A tractor clutch needs 9,000 of these rocking arms a year, each turning on a fulcrum pin and pulling a pressure plate with its short end when a bearing pushes the long end with 1.3 kN at every stroke and 2 kN at worst. From the fulcrum axis, a lined bush of 12 mm outside diameter and 15 mm length is pressed in at zero, a hard bush of 16.04 mm and 15.8 mm length at 25.5 mm on one side, and an M10 × 1 adjusting screw stands square to both pins at 102 mm on the other, its 16 mm lock nut seating 8 mm from the line through the pins. Round the fulcrum the arm runs in a 16.4 mm slot and must stay within 12 mm of that line, the plate's lugs are 17 mm apart, and the whole arm should be light.

Bending rules this piece: 2 kN × 102 mm = 204 N m at the fulcrum. I drop forge it in 42CrMo4, tempered to about 30 HRC, because the depth can then follow the moment and the boss comes in the same blow.

- **Head:** 16 mm thick, 23 mm deep. With the 12 mm eye cut out, stress is about 195 MPa.
- **Arm:** 12 mm thick, tapering 4° a side, with a web sunk from both faces. The web is 4 mm at the fulcrum and thickens toward the boss. The highest stress is about 290 MPa, near the root.
- **Boss:** 19 mm across, leaving 4.5 mm round the thread. One end is faced for the nut.

The dies part on the mid-plane, with 6° draft on head and arm. The head's faces and the nut seat carry 1 mm of stock. Faces and eyes are ground after hardening, and 60° leads guide the bushes in. Shot blasting protects the forged edge beside the fulcrum eye, the likeliest place for a fatigue crack.

CAD program (FreeCAD, mm):

```python
"""Lever."""

import math
import FreeCAD as App
import Part
from FreeCAD import Vector

SHORT_ARM = 25.5  # fulcrum to plate pin
LONG_ARM = 102  # fulcrum to adjusting screw
HEAD_R = 11.5
HEAD_T = 16
ARM_T = 12
ARM_ROOT = 11.4  # half the arm's depth at the fulcrum
ARM_TAPER = 4  # degrees a side
DRAFT = 6
STOCK = 1  # on the machined faces
FLASH, FLASH_T = 0.2, 1.5  # the band that trimming leaves on the parting line
RIB_W = 3.6  # parting line to the web
WEB_T = 4  # at the fulcrum; the underside is sunk alike
WEB_RISE = 1  # degrees a side: the web thickens toward the boss
WEB_START, WEB_END, WEB_END_R = 5, 93, 1.2  # the web runs out in the blend of the boss
WEB_DRAFT = 10
CORNER_R = 1.5
LIP_R = 1  # inner edge of a rib
BOSS_D = 19
BOSS_L = 16
BOSS_DRAFT = 12  # its ends are cones
PLATE_EYE_D = 16
FULCRUM_EYE_D = 12  # small, since the moment peaks here
EYES = {(-SHORT_ARM, 0): PLATE_EYE_D, (0, 0): FULCRUM_EYE_D}
EYE_LEAD = 60  # the cone that leads a bush in
EDGE = 0.3  # broken edges
SCREW_D = 10
SEAT = Vector(LONG_ARM, -BOSS_L / 2, 0)  # of the lock nut, on the boss


def tan(degrees):
    return math.tan(math.radians(degrees))


def arm_half(x):
    """Half the arm's depth on the parting line."""
    return ARM_ROOT - x * tan(ARM_TAPER)


def arm_outline(start, end, rib, inset, z):
    """Tapered outline a rib's width inside the arm, then inset on all four sides."""
    trim = rib + inset / math.cos(math.radians(ARM_TAPER))
    x1, x2 = start + inset, end - inset
    points = [
        Vector(x, side * (arm_half(x) - trim), z)
        for x, side in ((x1, -1), (x2, -1), (x2, 1), (x1, 1))
    ]
    return Part.makePolygon(points + points[:1])


def head_outline(r, z):
    """Slot around the plate pin and the fulcrum."""
    a, b = Vector(-SHORT_ARM, -r, z), Vector(0, -r, z)
    c, d = Vector(0, r, z), Vector(-SHORT_ARM, r, z)
    return Part.Wire([
        Part.LineSegment(a, b).toShape(),
        Part.Arc(b, Vector(r, 0, z), c).toShape(),
        Part.LineSegment(c, d).toShape(),
        Part.Arc(d, Vector(-SHORT_ARM - r, 0, z), a).toShape(),
    ])


def top_face(shape):
    return max(shape.Faces, key=lambda face: face.CenterOfMass.z)


def meets_head(edge):
    """Whether an edge is where the arm runs into the drafted wall of the head."""
    center = edge.CenterOfMass
    return center.x > 1 and 0.1 < center.z < HEAD_T / 2 and all(
        abs(math.hypot(v.X, v.Y) + v.Z * tan(DRAFT) - HEAD_R) < 1e-3
        for v in edge.Vertexes
    )


def meets_boss(edge):
    """Whether an edge is where the arm runs into the barrel of the boss."""
    return all(
        abs(v.Y) < ARM_ROOT / 2 and abs(math.hypot(v.X - LONG_ARM, v.Z) - BOSS_D / 2) < 1e-3
        for v in edge.Vertexes
    )


def make_forging():
    height = ARM_T / 2
    forging = Part.makeLoft([
        arm_outline(0, LONG_ARM, 0, 0, 0),
        arm_outline(0, LONG_ARM, 0, height * tan(DRAFT), height),
    ], True, True)
    long_edges = [e for e in top_face(forging).Edges if abs(e.CenterOfMass.y) > 1]
    forging = forging.makeFillet(CORNER_R, long_edges)

    # sunk web between the ribs
    web = Part.makeLoft([
        arm_outline(WEB_START, WEB_END, RIB_W, WEB_END_R, z).makeOffset2D(WEB_END_R + z * tan(WEB_DRAFT))
        for z in (0, height)
    ], True, True)
    tilt = App.Rotation(Vector(0, 1, 0), -WEB_RISE)
    web.Placement = App.Placement(Vector(0, 0, WEB_T / 2), tilt)
    forging = forging.cut(web)
    web_normal = tilt.multVec(Vector(0, 0, 1))
    floor = [
        f for f in forging.Faces
        if isinstance(f.Surface, Part.Plane) and abs(f.normalAt(0, 0).dot(web_normal)) > 1 - 1e-6
    ][0]
    forging = forging.makeFillet(CORNER_R, floor.Edges)
    lip = min(top_face(forging).Wires, key=lambda wire: wire.BoundBox.DiagonalLength)
    forging = forging.makeFillet(LIP_R, lip.Edges)

    height = HEAD_T / 2 + STOCK
    head = Part.makeLoft([
        head_outline(HEAD_R, 0),
        head_outline(HEAD_R - height * tan(DRAFT), height),
    ], True, True)
    forging = forging.fuse(head).removeSplitter()
    forging = forging.makeFillet(LIP_R, [e for e in forging.Edges if meets_head(e)])
    forging = forging.makeFillet(CORNER_R, top_face(forging).Edges)
    forging = forging.fuse(forging.mirror(Vector(0, 0, 0), Vector(0, 0, 1))).removeSplitter()

    near, far, lean = -BOSS_L / 2 - STOCK, BOSS_L / 2, BOSS_D / 2 * tan(BOSS_DRAFT)
    turn = 90 - BOSS_DRAFT
    corners = []
    for side, y in ((-1, near), (1, far)):
        center = Vector(LONG_ARM + BOSS_D / 2 - CORNER_R, y - side * CORNER_R * tan(turn / 2), 0)
        corners.append([
            center + Vector(math.cos(a), side * math.sin(a), 0) * CORNER_R
            for a in (math.radians(turn), math.radians(turn / 2), 0)
        ])
    (n1, n2, n3), (f1, f2, f3) = corners
    near_tip, far_tip = Vector(LONG_ARM, near - lean, 0), Vector(LONG_ARM, far + lean, 0)
    boss_profile = Part.Wire([
        Part.LineSegment(near_tip, n1).toShape(),
        Part.Arc(n1, n2, n3).toShape(),
        Part.LineSegment(n3, f3).toShape(),
        Part.Arc(f3, f2, f1).toShape(),
        Part.LineSegment(f1, far_tip).toShape(),
        Part.LineSegment(far_tip, near_tip).toShape(),
    ])
    boss = Part.Face(boss_profile).revolve(Vector(LONG_ARM, 0, 0), Vector(0, 1, 0), 360)
    forging = forging.fuse(boss).removeSplitter()
    forging = forging.makeFillet(CORNER_R, [e for e in forging.Edges if meets_boss(e)])

    # trimmed flash
    arm_flash = Part.Face(arm_outline(0, LONG_ARM, 0, -FLASH, -FLASH_T / 2)).extrude(Vector(0, 0, FLASH_T))
    head_flash = Part.Face(head_outline(HEAD_R + FLASH, -FLASH_T / 2)).extrude(Vector(0, 0, FLASH_T))
    flash = arm_flash.fuse(head_flash).removeSplitter()
    return forging.fuse(flash).removeSplitter()


lever = make_forging()

# ground faces of the head
for side in (1, -1):
    lever = lever.cut(
        Part.makeCylinder(SHORT_ARM + HEAD_R, STOCK, Vector(0, 0, side * HEAD_T / 2), Vector(0, 0, side))
    )

lever = lever.cut(Part.makeCylinder(BOSS_D, BOSS_L / 2, SEAT, Vector(0, -1, 0)))

for (x, y), d in EYES.items():
    lever = lever.cut(Part.makeCylinder(d / 2, HEAD_T, Vector(x, y, -HEAD_T / 2)))
    lead_r = d / 2 + EDGE
    for side in (1, -1):
        lead = Part.makeCone(
            lead_r, 0, lead_r / tan(EYE_LEAD / 2), Vector(x, y, side * HEAD_T / 2), Vector(0, 0, -side)
        )
        lever = lever.cut(lead)

lever = lever.cut(Part.makeCylinder(SCREW_D / 2, 2 * BOSS_L, SEAT, Vector(0, 1, 0)))  # M10 x 1, tapped through

result = lever
Part.show(result)
```
